- Holds a welding robot's hose sleeve and sensor cables away from its turning column, so that they loop round the base. Datum: the column's axis; X and Y in plan.
- Seat on the column: a pad 84 × 32 mm, centred at (25, −158), with M8 threads at (50, −158) and (0, −162). The turntable, 178 mm in radius, lies 2 mm lower.
- Sleeve clip: hangs below at (−400, −196), one M8 screw.
- Cable clip: stands on top at (−220, −192), one M8 screw.
- In the way: a boss from X −136 to −72, reaching out to Y −166 and rising 4 mm above the seat.
- People step on the sleeve: 600 N downward at the outer clip.
- Hands and hoses rub along it. 300 a year.

Stepping on the sleeve sizes the bar. 600 N at 385 mm from the pad's edge makes 231 N m. On a section of 32 × 12.7 mm that is about 270 MPa, which mild S235 would not survive. S355 holds it with a margin of 1.3, in the same flat blank.

A straight bar would run into the boss. This one bends outward in plan to (−70, −188) before it heads for the clip, and passes the boss with about 6 mm to spare. As the bend lies in the plate's own plane, the laser cuts it and no forming is needed.

Two M8 screws hold it on the column. Both clips screw into threads in the bar's full 12.7 mm, so there are no loose nuts. Both faces have a 0.5 mm chamfer, which protects hands and hoses.

CAD program (build123d, mm):

```python
"""Cable bar."""

from dataclasses import dataclass, replace
from types import SimpleNamespace as Sizes
from build123d import *

X, Y, Z = Vector(1, 0, 0), Vector(0, 1, 0), Vector(0, 0, 1)
CUT = Mode.SUBTRACT
PITCH = {3: 0.5, 4: 0.7, 5: 0.8, 6: 1, 8: 1.25, 10: 1.5, 12: 1.75, 16: 2, 20: 2.5}  # ISO 261
CLEAR = {3: 3.4, 4: 4.5, 5: 5.5, 6: 6.6, 8: 9, 10: 11, 12: 13.5, 16: 17.5, 20: 22}  # ISO 273
HEAD = {3: 5.5, 4: 7, 5: 8.5, 6: 10, 8: 13, 10: 16, 12: 18, 16: 24, 20: 30}  # ISO 4762 across; from M6 also ISO 4017 across flats


def at(origin=(0, 0, 0), normal=Z, across=None):
    """The plane of a face, with its normal pointing out of the metal."""
    return Plane(origin, across or (X if abs(normal.X) < 1e-9 else Y if abs(normal.Y) < 1e-9 else Z), normal)


@dataclass(frozen=True)
class Screws:
    """A pattern of screws: the plane under their heads, their places on it, and how much they grip."""
    seat: Plane
    points: list
    size: int
    length: float
    grip: float
    kind: str = "ISO4762"

    @property
    def joint(self):
        return self.seat.offset(-self.grip)

    def on(self, plane):
        return replace(self, seat=Plane(plane.location * self.seat.location))

    def places(self, *frames):
        return [frame * self.seat.location * Pos(x, y) for frame in frames for x, y in self.points]


EDGE_BREAK = 0.5
DISC_TOP = 298
CLIP_SCREW = Screws(at((0, 0, 3)), [(0, 0)], 8, 14, 3)
BAR_T, BAR_END = 12.7, (-400, -196)
BAR_SCREWS = Screws(at((0, 0, DISC_TOP + 2 + BAR_T)), [(50, -158), (0, -162)], 8, 22, BAR_T)
BAR_CLIP, BAR_TOP_CLIP = at((*BAR_END, DISC_TOP + 2), -Z, -Y), at((-220, -192, DISC_TOP + 2 + BAR_T), Z, -Y)
FEATURES = []


def note(kind, plane=Plane.XY, **sizes):
    FEATURES.append(Sizes(kind=kind, plane=plane, **sizes))


def spun(points):
    """The solid that an outline of (diameter, z) sweeps about Z."""
    corners = [(d / 2, 0, z) for k, (d, z) in enumerate(points) if (d, z) != points[k - 1]]
    return Solid.revolve(Face(Wire.make_polygon(corners)), 360, Axis.Z)


def holes(plane, points, outline, **sizes):
    note("hole", plane, points=points, **sizes)
    add([plane.location * Pos(x, y) * spun(outline) for x, y in points], mode=CUT)


def drill_end(d, depth):
    return [(d, -depth), (0, -depth - 0.3 * d)]


def drilled(plane, points, d, depth, above=0):
    holes(plane, points, [(0, above), (d, above), *drill_end(d, depth)], how="drill", d=d, depth=depth, above=above)


def tapped(plane, points, size, depth, above=0, pitch=None, deep=None):
    pitch = pitch or PITCH[size]
    core, deep = round(size - pitch + 0.01, 1), deep or depth + 2 * pitch
    holes(plane, points, [(0, above), (size, above), (size, -depth), (core, -depth), *drill_end(core, deep)], how="tap", d=core, size=size, pitch=pitch, thread=depth, depth=deep, above=above)


def spotfaced(plane, points, d, high):
    holes(plane.offset(high), points, [(0, 0), (d, 0), (d, -high), (0, -high)], how="flat", d=d, depth=high, above=0)


def cleared(screws, sunk=0, above=0):
    """Clearance holes for a screw pattern, counterbored or countersunk for the heads."""
    d, depth = CLEAR[screws.size], screws.grip + 0.5
    if screws.kind == "ISO10642":
        rim = sunk_head(screws.size) + 2 * above
        holes(screws.seat, screws.points, [(0, above), (rim, above), (d, above + (d - rim) / 2), *drill_end(d, depth)], how="sink", d=d, depth=depth, rim=rim, above=above)
        return
    drilled(screws.seat, screws.points, d, depth, sunk + above)
    if sunk:
        spotfaced(screws.seat, screws.points, HEAD[screws.size] + (1 if screws.size < 8 else 2), sunk)


def threaded(screws, through=0, above=0):
    """The tapped holes of a screw pattern: blind, or through a wall that thick."""
    tapped(screws.joint, screws.points, screws.size, (through or screws.length - screws.grip) + 2.2 * PITCH[screws.size], above)


def sunk_head(size):
    return 2.24 * size if size < 16 else 2.1 * size  # ISO 10642


def plate(sketch, plane, thickness):
    """A flat blank from a sketch on XY, laid on that plane."""
    note("blank", plane, outline=sketch.face(), thickness=thickness)
    add(plane.location * Solid.extrude(sketch.face(), Z * thickness))


def eased(part, *ways, size=EDGE_BREAK):
    """Chamfers the faces that stand out furthest each of these ways: round their outlines, and round the openings that a hand goes through."""
    rims = []
    for way in ways:
        for face in part.faces().filter_by(at(normal=way)).group_by(Axis((0, 0, 0), way))[-1]:
            openings = [wire for wire in face.inner_wires() if wire.length > 120]
            note("edge", at(face.center(), way), outline=face.outer_wire(), openings=openings, size=size)
            rims += [edge for wire in (face.outer_wire(), *openings) for edge in wire.edges()]
    chamfer(rims, size)


line = [*BAR_SCREWS.points, (-70, -188), BAR_END]
with BuildPart() as bar:
    with BuildSketch(mode=Mode.PRIVATE) as blank:
        for a, b in zip(line, line[1:]):
            SlotCenterPoint((Vector(a) + Vector(b)) / 2, b, 32)
    plate(blank.sketch, BAR_SCREWS.joint, BAR_T)
    cleared(BAR_SCREWS)
    for seat in (BAR_CLIP, BAR_TOP_CLIP):
        threaded(CLIP_SCREW.on(seat), BAR_T)
    eased(bar, -Z, Z)

result = bar.part
```
